The hand side of an orthosis hangs on this one piece, which sets its distance from the forearm.

Datum: the wrist joint's axis for height, x toward the elbow. It runs on a fixed base whose top is at z = -5. A key on the base, 9.9 mm wide and 2.8 mm high, spans x = 29 to 66; its front corners are rounded to a radius of 3.2 mm. An M5 wing screw stands at x = 33, and its 14 mm shank must start at z = 5. Travel is 19 mm forward and 6 mm back from the middle setting.

At the front it holds the steel socket of the wrist joint: a shank 5.98 mm in diameter and 9 mm long, on the axis, with its shoulder at x = 12. A 3 x 24 mm spring pin crosses the shank at x = 16.5. The joint passes on up to 5.2 N m in any direction. We build 150 a year, and they get sweaty.

Two jobs set the shape: a seat that takes 5.2 N m, and a slot for 25 mm of travel. It is milled from 6061-T6, 10 mm thick, and anodised.

The socket's bore is reamed to 6 mm and lies in mid-thickness, leaving 2 mm of metal above and below. The moment becomes a couple of about 5,200 / 6 = 870 N along the 9 mm shank. I estimate 175 MPa in those walls, below the alloy's yield of about 275. The head is 26 mm wide so that the pin has 9 mm of grip on each side of the shank. Behind it the slide narrows to 16 mm.

The slot is 30 x 5.3 mm. The groove underneath is 10 mm wide and 3 mm deep, open at the tail. It starts at x = 22.7, which clears the key at the rear stop and leaves 1 mm behind the bore.

CAD program (CadQuery, mm):

```python
"""Wrist slide."""

import cadquery as cq

SLIDE_X, SLIDE_Z, SLIDE_W, HEAD_W, HEAD_END, HEAD_TAPER = (12, 68), (-5, 5), 16, 26, 28, 5
WING_X = 33
WING_M = 5
WRIST_TRAVEL = (-19, 6)
WRIST_SLOT_W, TAIL_HOLE_X, TAIL_HOLE_D, SLIDE_CHAMFER = 5.3, 62, 3, 0.3
KEY_X = (29, 66)
GROOVE_W = 10
GROOVE_DEPTH = 3
GROOVE_R = 3.2
SOCKET_SHANK_D = 6
SOCKET_SHANK_L = 9
SOCKET_PIN, SOCKET_PIN_X = (3, 24), 16.5  # lies across the slide's head, 9 deep in it on each side of the shank
LEAD_IN = 0.3
SEAT_SPARE = 0.7


def both_sides(half):
    return [(x, -y, r) for x, y, r in half] + half[::-1]


def turned(corners):
    """A round piece about z from its half section (radius, z)."""
    return cq.Workplane("XZ").polyline(corners).close().revolve(360, (0, 0), (0, 1))


def seat_bore(diameter, shank):
    """A bore with a lead-in at its mouth."""
    return turned([(0, 0), (diameter / 2 + LEAD_IN, 0), (diameter / 2, LEAD_IN), (diameter / 2, shank + SEAT_SPARE), (0, shank + SEAT_SPARE)])


SLIDE_OUTLINE = both_sides([(SLIDE_X[0], HEAD_W / 2, 1.5), (HEAD_END, HEAD_W / 2, 2), (HEAD_END + HEAD_TAPER, SLIDE_W / 2, 4.5), (SLIDE_X[1], SLIDE_W / 2, SLIDE_W / 2 - 0.5)])
WRIST_SLOT_X = (WING_X - WRIST_TRAVEL[1] - WING_M / 2, WING_X - WRIST_TRAVEL[0] + WING_M / 2)
GROOVE_FROM = KEY_X[0] - WRIST_TRAVEL[1] - 0.3

slide = (
    cq.Workplane("XY", origin=(0, 0, SLIDE_Z[0]))
    .polyline([corner[:2] for corner in SLIDE_OUTLINE])
    .close()
    .extrude(SLIDE_Z[1] - SLIDE_Z[0])
)
for x, y, radius in SLIDE_OUTLINE:
    slide = slide.edges("|Z").edges(cq.selectors.NearestToPointSelector((x, y, sum(SLIDE_Z) / 2))).fillet(radius)
slide = slide.faces(">Z").edges().chamfer(SLIDE_CHAMFER)

wrist_slot = (
    cq.Workplane("XY")
    .center(sum(WRIST_SLOT_X) / 2, 0)
    .slot2D(WRIST_SLOT_X[1] - WRIST_SLOT_X[0], WRIST_SLOT_W)
    .extrude(10, both=True)
)
tail_hole = cq.Workplane("XY").center(TAIL_HOLE_X, 0).circle(TAIL_HOLE_D / 2).extrude(10, both=True)

# runs on the base's key
groove = (
    cq.Workplane("XY", origin=(GROOVE_FROM + 30, 0, SLIDE_Z[0]))
    .rect(60, GROOVE_W)
    .extrude(GROOVE_DEPTH)
    .edges("|Z")
    .fillet(GROOVE_R)
)

# reamed seat of the socket
socket_seat = (
    seat_bore(SOCKET_SHANK_D, SOCKET_SHANK_L)
    .rotate((0, 0, 0), (0, 1, 0), 90)
    .translate((SLIDE_X[0], 0, 0))
)
pin_seat = (
    seat_bore(SOCKET_PIN[0], HEAD_W)
    .rotate((0, 0, 0), (1, 0, 0), -90)
    .translate((SOCKET_PIN_X, -HEAD_W / 2, 0))
)

result = slide.cut(wrist_slot).cut(tail_hole).cut(groove).cut(socket_seat).cut(pin_seat)
```
